Inside a servo motor's encoder, light shines up through a turning glass disc to a reader on a circuit board. This part holds the light and carries the board.

Datum: the flat aluminium platform that it stands on, and the shaft's axis.

- Platform bore 26 mm, 2 mm deep, for centring.
- Hub 15 mm across turns in the middle.
- Disc 40 mm across, underside at 4.7 mm.
- Board 58 mm across, underside at 8.1 mm.
- Three M3 screws pass through board and part, 25 mm from the axis at 30°, 150° and 270°.
- Two 2 mm dowels, 25 mm out at 60° and 240°, go up to the board and locate it.
- Light: 4.7 mm across, 3.2 high, 16.5 mm out at 0°; two leads 2.54 mm apart turn upward 23.5 mm out and enter a socket under the board.
- 90 °C. 20,000 a year.

The dowels place the board exactly, so this part only has to hold its height and aim the light, and a moulding can do that. Glass-filled PBT keeps its shape at 90 °C. The mould opens and shuts without slides.

It is a shallow cup, 58 mm across with 1.5 mm walls. A short ring, 25.9 mm outside, drops into the platform's bore and centres it. The middle is open at 17 mm, 1 mm clear of the hub. Three posts, 8.1 mm high, carry the board and stand about 1.5 mm outside the disc.

The light is glued in a round socket on a seat 1 mm up, so its lens ends 0.5 mm under the disc. A bed with two cheeks holds the bends of its leads in line, ready for the board's socket. The dowel holes are loose, so that the plastic can't push the board aside.

The part in CadQuery (millimetres):

```python
"""Encoder base. A cup round the disc, with the light's socket and three posts for the board; z = 0 lies on the platform."""

import math
import cadquery as cq

M3_CLEAR = 3.4
ENCODER_SCREW_R = 25
DOWEL_D = 2
PLATFORM_Z = 76.5
PLATFORM_BORE = 26
TRACK_R = 16.5
BASE_D, BASE_WALL, BASE_BORE, BASE_POST_D = 58, 1.5, 17, 6.8
ENCODER_BOARD_Z = 84.6
BOARD_DOWEL_R = 25
BOARD_DOWEL_ANGLE = 60
LED_D, LED_H, LED_SEAT, LED_PITCH, LED_LEAD_X, LED_LEAD_D = 4.7, 3.2, 1, 2.54, 23.5, 0.46
ON_FLOOR = (True, True, False)


def tan(degrees):
    return math.tan(math.radians(degrees))


def polar(radius, degrees):
    return radius * math.cos(math.radians(degrees)), radius * math.sin(math.radians(degrees))


ENCODER_ANGLES = (30, 150, 270)
ENCODER_SCREWS = [polar(ENCODER_SCREW_R, a) for a in ENCODER_ANGLES]
BOARD_DOWELS = [polar(BOARD_DOWEL_R, BOARD_DOWEL_ANGLE + a) for a in (0, 180)]


def cones(points, bottom_r, top_r, height):
    """Upright cones that stand on z = 0 at the points."""
    return cq.Workplane("XY").pushPoints(points).eachpoint(cq.Solid.makeCone(bottom_r, top_r, height))


BASE_H = ENCODER_BOARD_Z - PLATFORM_Z

outside, lean, pilot = BASE_D / 2, BASE_H * tan(1), PLATFORM_BORE / 2 - 0.05
socket_h = LED_SEAT + LED_H - 0.5
base = (
    cq.Workplane("XZ")
    .polyline([
        (BASE_BORE / 2, 0), (pilot - BASE_WALL, 0), (pilot - BASE_WALL, -1.5), (pilot - 0.3, -1.5), (pilot, -1.2), (pilot, 0), (outside, 0), (outside - lean, BASE_H),
        (outside - BASE_WALL, BASE_H), (outside - BASE_WALL - lean, BASE_WALL), (BASE_BORE / 2, BASE_WALL)])
    .close()
    .revolve(360, (0, 0, 0), (0, 1, 0))
    .edges("%CIRCLE")
    .filter(lambda e: abs(e.Center().z - BASE_WALL) < 0.01 and e.radius() > BASE_BORE)
    .fillet(0.8)
)
base = (
    base
    .union(cones(ENCODER_SCREWS, BASE_POST_D / 2 + lean, BASE_POST_D / 2, BASE_H))
    .cut(cones(ENCODER_SCREWS, M3_CLEAR / 2, M3_CLEAR / 2 + lean, BASE_H))
    .union(cones([(TRACK_R, 0)], LED_D / 2 + 1.35, LED_D / 2 + 1.25, socket_h))
    .cut(cq.Workplane("XY", origin=(TRACK_R, 0, LED_SEAT)).circle(LED_D / 2 + 0.05).extrude(socket_h))
    # gap for the light's leads
    .cut(cq.Workplane("XY", origin=(TRACK_R + LED_D / 2, 0, BASE_WALL))
         .box(LED_D, LED_PITCH + 0.8, socket_h, centered=ON_FLOOR))
    # a bed with two cheeks holds the leads' bends under the board's socket
    .union(cq.Workplane("XY", origin=(LED_LEAD_X - 0.5, 0, 1))
           .box(3, LED_PITCH + 3.2, socket_h - 1, centered=ON_FLOOR))
    .cut(cq.Workplane("XY", origin=(LED_LEAD_X, 0, LED_SEAT + 1 - LED_LEAD_D / 2))
         .box(5, LED_PITCH + LED_LEAD_D + 0.1, socket_h, centered=ON_FLOOR))
    .cut(cones(BOARD_DOWELS, DOWEL_D / 2 + 0.25, DOWEL_D / 2 + 0.1, BASE_WALL))
)

result = base
```
